Behind a brake pad lies a loose insulating sheet, and two pistons press on it. This part covers the sheet, takes the pistons' thrust and holds the stack together as the pad is handled.

Datum: the middle of the pad plate's back, x along the plate, y away from the axle.
- Plate: 68 x 35 mm, 4 mm thick, corners of up to R6.
- The end at +x has a tongue, with its root fillet, from y = -6 up. The end at -x has an ear from y = 0 up.
- A spring presses on the top edge, at full width within 5 mm of x = 0.
- Insulating sheet: 65.6 x 32.6 x 1.2 mm, corners R6.
- Piston rims: 20 to 25.3 mm in diameter, at (±16.5, -3), 3,700 N each.
- It must clip on by hand and stay on without the pistons.
- Hot, wet and salty. 20,000 a year.

It has to be thin, springy and rustproof, so it is blanked from 0.3 mm spring stainless 301 and its tabs are formed on a multi-slide.

The flat part is 64.6 x 31.6 mm, 1.7 mm inside the plate's edges, so each bend lies wholly in its own tab. It still covers both piston rims, which press on it with about 20 MPa.

Four tabs, 5 mm wide, go down past the insulating sheet and about 3 mm along the plate's edges. They lean in by 3°, so their tips would stand 0.14 mm inside the edge if free. That is the grip. The inside bends are 1.2 mm, four times the thickness, as hard strip needs.

The tabs' places follow from the plate. Those on the ends are at y = -9, below the tongue and the ear and above the rounded corners. Those on the long edges are at x = -16.5, out of the way of the spring's belly. The sheet is shut in on all four sides.

The model, in CadQuery:

```python
"""Heat shim. Covers the insulator and takes the pistons' thrust; four tabs shut the insulator in and grip the plate.

z = 0 is the underside of the flat part, which lies on the insulator, 1.2 mm above the plate's back.
"""

import math

import cadquery as cq

BORE_U = 16.5
PAD_U = 34
PAD_BOTTOM = 101
PAD_TOP = 136
STRIP_T, STRIP_R = 0.3, 1.2
SHIM_W = PAD_TOP - PAD_BOTTOM
SHIM_INSET, SHIM_R, SHIM_TAB_AT = 1.7, 4, (-BORE_U, -9)  # the tabs' places are from the shim's middle
SHIM_TAB_W, SHIM_TAB_L, SHIM_TAB_OUT, SHIM_TAB_LEAN = 5, 4.5, 0.25, 3


def shim_tab(plane, offset, edge):
    """A tab that grips the plate's edge, with its strip from the shim's middle."""
    lean = math.radians(SHIM_TAB_LEAN)
    # the bend takes this much off both legs of the strip's middle line
    setback = (STRIP_R + STRIP_T / 2) * math.tan(math.radians(45 + SHIM_TAB_LEAN / 2))
    bend_x = edge + SHIM_TAB_OUT - setback
    leg = SHIM_TAB_L - setback
    outer_r = STRIP_R + STRIP_T
    return (
        cq.Workplane(plane)
        .workplane(offset=offset)
        .moveTo(0, STRIP_T)
        .lineTo(bend_x, STRIP_T)
        .tangentArcPoint(
            (bend_x + outer_r * math.cos(lean), -STRIP_R - outer_r * math.sin(lean)), relative=False
        )
        .polarLine(leg, -90 - SHIM_TAB_LEAN)
        .polarLine(STRIP_T, 180 - SHIM_TAB_LEAN)
        .polarLine(leg, 90 - SHIM_TAB_LEAN)
        .tangentArcPoint((bend_x, 0), relative=False)
        .lineTo(0, 0)
        .close()
        .extrude(SHIM_TAB_W / 2, both=True)
    )


shim = (
    cq.Workplane("XY")
    .box(2 * (PAD_U - SHIM_INSET), SHIM_W - 2 * SHIM_INSET, STRIP_T, centered=(True, True, False))
    .edges("|Z")
    .fillet(SHIM_R)
)
side_tab = shim_tab("YZ", SHIM_TAB_AT[0], SHIM_W / 2)
end_tab = shim_tab("XZ", -SHIM_TAB_AT[1], PAD_U)
shim = shim.union(side_tab).union(side_tab.mirror("XZ"))
shim = shim.union(end_tab).union(end_tab.mirror("YZ"))

result = shim
```
